To spin on the spot, a toy holds back one of its free-running wheels by friction. This part provides the friction. Distances are from the floor of the wheel arch, outward along the axle.

- The wheel's flat ABS face is at 6.7 mm, at the bottom of a round recess 25.7 mm across.
- A coil spring, 8.4 mm across, of 0.5 mm wire, stands on the arch's floor round the axle. It is to push with 2.6 N when it is 5.1 mm long.
- The axle, 3 mm, turns through the middle.
- The arch has two holes, 2.7 mm across, 6.5 mm to each side of the axle and 5.5 mm above it.
- Drag on the wheel: at least 5 mN m either way, but low enough for a toddler's hand to turn it. It works dry and without adjustment.
- Yearly need: 100,000.

With only 2.6 N of push, the drag depends on the radius at which the part rubs. I make it a disc of 24 mm, nearly as large as the recess allows, and let it touch only with a ring 1.2 mm wide at its edge. The inner face lies 0.4 mm back. That gives 2.6 N x 11.4 mm x 0.27 = 8 mN m: enough to hold the wheel, and under half a newton at a 35 mm wheel's rim.

Two legs, 2.5 mm across, slide in the arch's holes and keep the disc from turning. At 13 mm apart each takes about 8 / 13 = 0.6 N, so they stay free to follow the spring as the ring wears.

A spigot of 7.1 mm centres the spring on the back, and the 3.4 mm hole clears the axle. Acetal slides evenly on ABS without grease. The part is injection moulded and gated on its edge, away from the rubbing face.

CAD program (CadQuery, mm):

```python
"""Drag plate. About the axle, with y up and z outward from the toy's middle plane; the arch's floor is at z = 26.5. Stands on two legs in the wheel arch and rubs on the wheel's flat face with about 8 mN m, either way: the spin asks about 5, and any hand turns the wheel against it."""

import math
import cadquery as cq

LEAD = 0.6  # chamfer on pegs and at the mouths of their sockets
WELD_H = 0.3
AXLE_D = 3
BAND_Y = (33.5, 42.5)
DRAG_D, DRAG_Y, DRAG_LEG_D, DRAG_LEG_AT, DRAG_LEG_Y = 24, (31.6, BAND_Y[0] - WELD_H), 2.5, (6.5, 5.5), 21
DRAG_SPRING_D = 8.4
DRAG_WIRE = 0.5


def slope(depth, degrees):
    return abs(depth) * math.tan(math.radians(degrees))


def turned(points):
    """A half section of (radius, z) points, revolved about z."""
    return cq.Workplane("XZ").polyline(points).close().revolve(360, (0, 0, 0), (0, 1, 0))


(back, face), r, hole, spigot = DRAG_Y, DRAG_D / 2, AXLE_D / 2 + 0.2, DRAG_SPRING_D / 2 - DRAG_WIRE - 0.15
plate = turned([
    (hole + 0.4, back - 1.5),
    (spigot - 0.3, back - 1.5),
    (spigot, back - 1.2),
    (spigot, back),
    (r, back),
    (r, face),
    (r - 1.2, face),
    (r - 1.4, face - 0.4),
    (hole, face - 0.4),
    (hole, back - 1.1),
])

shoulder, tip_r = DRAG_LEG_Y + LEAD, DRAG_LEG_D / 2 - 0.1
leg = turned([
    (0, back),
    (DRAG_LEG_D / 2, back),
    (DRAG_LEG_D / 2 - slope(back - shoulder, 0.55), shoulder),
    (tip_r, shoulder),
    (tip_r - LEAD, DRAG_LEG_Y),
    (0, DRAG_LEG_Y),
])
for s in (1, -1):
    plate = plate.union(leg.translate((s * DRAG_LEG_AT[0], DRAG_LEG_AT[1], 0)))

result = plate
```
